- Hangs a drone's computer and depth camera under its main plate. Datum: craft centre, z above the floor, nose -y, starboard -x, mm.
- Plate: underside z = 61; M3 screws from above at (±27.5, ±29), (±23, -63). Other screw heads hang 1.7 below it at (±25, ±22.5), (±26.5, -48.4), (±8.7, ±38.1). Leads come down along the centreline.
- Boards: 56 x 68, top z = 53.6, M2.5 from below at x = -18 and 16, y = ±29. Latching sockets at y = 17, -2, -19 end at x = -30.4; USB, HDMI and power, below them, end at x = -30.75.
- Camera: back y = -68, z = 49; M3 at x = ±36.
- Antenna jacks, 6.35, both sides, at y = 36.5, z = 38.5.
- Tray closes it at z = 33; M2.5 at (±8, 39), (±35, -60).
- 10 W of heat; 0.3 kg at 4 g, 12 N. 500 a year.

Openings in all four walls would need slides in a mould, so at 500 a year I print it in PA12.

It is a box, open below, 62 mm wide round the boards. It flares to 84 mm at the nose, where the camera's screws need backing. Walls are 2.5 mm, but 1.5 mm beside the boards. There the outer face is at x = -31, so the sockets end 0.25 to 0.6 mm behind it and plugs reach them.

Repeated opening would wear threads in nylon, so bosses take metal inserts for plate, boards and tray. The wall is 4 mm thick at the camera's screws. A window in each wing lets a key reach them and lets air out. Nine slots in the tail vent the computer.

The roof lies flat against the plate. A 24.6 x 96 mm opening and round holes clear the leads and screw heads.

Each antenna jack has its own hole, 5 mm deep from its side, which passes the 1.5 mm wall and spares the two rear tray bosses, at x = ±8. A single bore right across the housing would cut into them, so that up to 1.7 mm of each 4 mm insert would stand bare.

CAD program (FreeCAD, mm):

```python
"""Housing."""

import math
import FreeCAD as App
import Part
from FreeCAD import Vector

WHEELBASE, MOTOR_X, ARM_ANGLE = 286, 107, 30
MOTOR_Y = math.sqrt((WHEELBASE / 2) ** 2 - MOTOR_X ** 2)
ARM_Z = 65
ROTORS = {"front right": (-1, -1, -8), "rear left": (1, 1, 75), "front left": (1, -1, 55), "rear right": (-1, 1, 12)}  # side in x, side in y, first blade
POST_AT = -93
MAIN_T = 4
MAIN_HALF = 31
MAIN_Z = ARM_Z - MAIN_T
STACK_PITCH = (50, 45)
BOARD_T = 1.6
HOUSE_TAIL, HOUSE_NOSE, HOUSE_FLARE, HOUSE_WING, HOUSE_Z, HOUSE_WALL, SIDE_WALL = 44, -68, (-28, -54), 42, 33, 2.5, 1.5
HOUSE_SCREWS = [(s * x, y) for s in (-1, 1) for x, y in ((27.5, 29), (27.5, -29), (23, -63))]
TRAY_SCREWS = [(s * x, y) for s in (-1, 1) for x, y in ((8, 39), (35, -60))]
INSERT_L = 4
HOUSE_BOSS_D = 7
PORT_H, PORTS = 6.6, [(17, 12.4), (-2, 11), (-19, 9.8)]  # latching sockets: place, width
USB_Y, HDMI_Y, JACK_Y, SOCKET_Z, JACK_Z, SIDE_SLOT = 17, -2, -17, 44, 40, (-19, 46.5, 13, 1.6)  # slot: place, height above the floor, length, width
USB_SHELL = (14, 6.6)
HDMI_SHELL = 0.5
JACK_NOSE = (8.6, 6.8)
WINDOW_PLAY = 0.4
USB_RELIEF, JACK_RELIEF = (19, 4), (1.4, 7.6)  # notches beside the windows of the USB socket and the jack
SMA_Y = 36.5
SMA_Z = 38.5
SMA_D = 6.35
CARRIER_SIZE = (56, 68)
CARRIER_Z = 52
COMPUTER_PITCH = (34, 58)
COMPUTER_X = -1
CAMERA_Z = 49
CAMERA_SCREW_X = 36
FLAT = App.Rotation()
ACROSS = App.Rotation(Vector(0, 1, 0), Vector(0, 0, 1), Vector(1, 0, 0))  # profile in y and z, extruded along x
UPRIGHT = App.Rotation(Vector(0, 0, 1), Vector(1, 0, 0), Vector(0, 1, 0))  # profile in z and x, extruded along y


def arm_place(sx, sy):
    angle = sx * sy * ARM_ANGLE + (180 if sx < 0 else 0)
    return App.Placement(Vector(sx * MOTOR_X, sy * MOTOR_Y, 0), App.Rotation(Vector(0, 0, 1), angle))


def square(a, b, centre=(0, 0)):
    return [(centre[0] + sx * a / 2, centre[1] + sy * b / 2) for sx in (-1, 1) for sy in (-1, 1)]


ARMS = [arm_place(sx, sy) for sx, sy, _ in ROTORS.values()]
POSTS = [tuple(arm.multVec(Vector(POST_AT, 0, 0)))[:2] for arm in ARMS]
STACK_SCREWS = square(*STACK_PITCH)
COMPUTER_SCREWS = square(*COMPUTER_PITCH, (COMPUTER_X, 0))


def outline(corners):
    """A polygon of corners (x, y) or (x, y, radius)."""
    points = [Vector(c[0], c[1], 0) for c in corners]
    bends = []  # start, middle and end of the arc at each corner
    for i, corner in enumerate(corners):
        point = points[i]
        radius = corner[2] if len(corner) > 2 else 0
        if not radius:
            bends.append((point, None, point))
            continue
        before = (points[i - 1] - point).normalize()
        after = (points[(i + 1) % len(points)] - point).normalize()
        half = before.getAngle(after) / 2
        reach = radius / math.tan(half)
        inward = (before + after).normalize()
        middle = point + inward * (radius / math.sin(half) - radius)
        bends.append((point + before * reach, middle, point + after * reach))
    edges = []
    for i, (start, middle, end) in enumerate(bends):
        edges.append(Part.LineSegment(bends[i - 1][2], start).toShape())
        if middle is not None:
            edges.append(Part.Arc(start, middle, end).toShape())
    return Part.Face(Part.Wire(edges))


def both_sides(half):
    """The corners of a symmetric outline from those of one half."""
    return half + [(-c[0], *c[1:]) for c in reversed(half)]


def rounded(a, b, radius, centre):
    x, y = centre
    return outline([(x + sx * a / 2, y + sy * b / 2, radius) for sx, sy in ((-1, -1), (1, -1), (1, 1), (-1, 1))])


def slot(length, width, centre):
    x, y = centre
    r, h = width / 2, (length - width) / 2
    return Part.Face(Part.Wire([
        Part.LineSegment(Vector(x - h, y - r, 0), Vector(x + h, y - r, 0)).toShape(),
        Part.Arc(Vector(x + h, y - r, 0), Vector(x + h + r, y, 0), Vector(x + h, y + r, 0)).toShape(),
        Part.LineSegment(Vector(x + h, y + r, 0), Vector(x - h, y + r, 0)).toShape(),
        Part.Arc(Vector(x - h, y + r, 0), Vector(x - h - r, y, 0), Vector(x - h, y - r, 0)).toShape(),
    ]))


def prism(face, height, base, rotation=FLAT):
    return face.extrude(Vector(0, 0, height)).transformed(App.Placement(base, rotation).toMatrix())


def pegs(places, diameter, z_from, z_to):
    return [Part.makeCylinder(diameter / 2, z_to - z_from, Vector(x, y, z_from)) for x, y in places]


def housing_plan(inset=0):
    side, wing = MAIN_HALF - inset, HOUSE_WING - inset
    return outline(both_sides([(wing, HOUSE_NOSE + inset, 8 - inset), (wing, HOUSE_FLARE[1] - inset * 0.2, 12 - inset), (side, HOUSE_FLARE[0] - inset * 0.2, 20 + inset), (side, HOUSE_TAIL - inset, 3 - inset)]))


def hdmi_mouth(grow=0):
    """HDMI type A."""
    return outline(both_sides([(5.2 + grow, -2.3 - grow), (7 + grow, -0.8 - grow), (7 + grow, 2.3 + grow)]))


def port_shells(grow=0):
    """The computer's three sockets, seen from inside the housing."""
    shells = [rounded(size[0] + 2 * grow, size[1] + 2 * grow, 0.4 + grow, at)
              for at, size in (((USB_Y, SOCKET_Z), USB_SHELL), ((JACK_Y, JACK_Z), JACK_NOSE))]
    return shells + [hdmi_mouth(HDMI_SHELL + grow).translated(Vector(HDMI_Y, SOCKET_Z, 0))]


roof, board_top = MAIN_Z - HOUSE_WALL, CARRIER_Z + BOARD_T
floor = Vector(0, 0, HOUSE_Z)

# the room inside, less the screw bosses
room = prism(housing_plan(HOUSE_WALL), roof - HOUSE_Z, floor)
thin = outline(both_sides([(MAIN_HALF - SIDE_WALL, -CARRIER_SIZE[1] / 2 - 2), (MAIN_HALF - SIDE_WALL, HOUSE_TAIL - HOUSE_WALL, 0.5)]))  # thin side walls
room = room.fuse(prism(thin, roof - HOUSE_Z, floor)).removeSplitter()
bosses = pegs(HOUSE_SCREWS, HOUSE_BOSS_D, roof - 4, roof)
bosses += pegs(COMPUTER_SCREWS, HOUSE_BOSS_D, board_top, roof)
bosses += pegs(TRAY_SCREWS, HOUSE_BOSS_D, HOUSE_Z, HOUSE_Z + 7)
bosses += [Part.makeBox(4, 4, 7, Vector(x - 2, y - 6, HOUSE_Z)) for x, y in TRAY_SCREWS if y < 0]
for boss in bosses:
    room = room.cut(boss)
housing = prism(housing_plan(), MAIN_Z - HOUSE_Z, floor).cut(room)

# room for cables and screw heads
openings = [prism(rounded(24.6, 96, 2, (0, -6.5)), HOUSE_WALL, Vector(0, 0, roof))]
openings += pegs(STACK_SCREWS + [p for p in POSTS if p[1] < 0], 6.6, roof, MAIN_Z)
housing = housing.cut(openings)

holes = pegs(HOUSE_SCREWS, 4, MAIN_Z - INSERT_L - 1, MAIN_Z)
holes += pegs(COMPUTER_SCREWS, 3.5, board_top, board_top + INSERT_L + 2.4)
holes += pegs(TRAY_SCREWS, 3.5, HOUSE_Z, HOUSE_Z + INSERT_L + 1.5)
housing = housing.cut(holes)

# ports in the starboard wall
ports = [rounded(width, PORT_H, 0.3, (y, CARRIER_Z - WINDOW_PLAY + PORT_H / 2)) for y, width in PORTS]
ports += port_shells(WINDOW_PLAY)
for at, size in (((USB_Y, SOCKET_Z), USB_RELIEF), ((JACK_Y - JACK_NOSE[0] / 2 - WINDOW_PLAY, JACK_Z), JACK_RELIEF)):
    ports.append(rounded(*size, 0.5, at))
ports.append(slot(*SIDE_SLOT[2:], SIDE_SLOT[:2]))
for port in ports:
    housing = housing.cut(prism(port, 2 * HOUSE_WALL, Vector(-MAIN_HALF - HOUSE_WALL, 0, 0), ACROSS))

# antenna jacks; 5 deep, to spare the rear tray bosses
for s in (-1, 1):
    housing = housing.cut(Part.makeCylinder(SMA_D / 2 + 0.15, 10, Vector(s * MAIN_HALF - 5, SMA_Y, SMA_Z), Vector(1, 0, 0)))

# a window in each wing lets air out and a key reach the camera's screws
housing = housing.cut(prism(rounded(20, 11, 2, (-43, CAMERA_Z)), 2 * HOUSE_WING, Vector(-HOUSE_WING, 0, 0), ACROSS))

# vents
vents = [prism(slot(13, 2.4, (49, 5 * i)), HOUSE_WALL, Vector(0, HOUSE_TAIL - HOUSE_WALL, 0), UPRIGHT) for i in range(-4, 5)]
housing = housing.cut(vents).removeSplitter()

for s in (-1, 1):
    x = s * CAMERA_SCREW_X
    along = Vector(0, 1, 0)
    housing = housing.fuse(Part.makeCylinder(3.8, 4, Vector(x, HOUSE_NOSE, CAMERA_Z), along)).removeSplitter()
    housing = housing.cut(Part.makeCylinder(3.4 / 2, 10, Vector(x, HOUSE_NOSE - 5, CAMERA_Z), along))
    housing = housing.cut(Part.makeCylinder(3.2, 12, Vector(x, HOUSE_NOSE + 4, CAMERA_Z), along))

result = housing.removeSplitter()
Part.show(result)
```
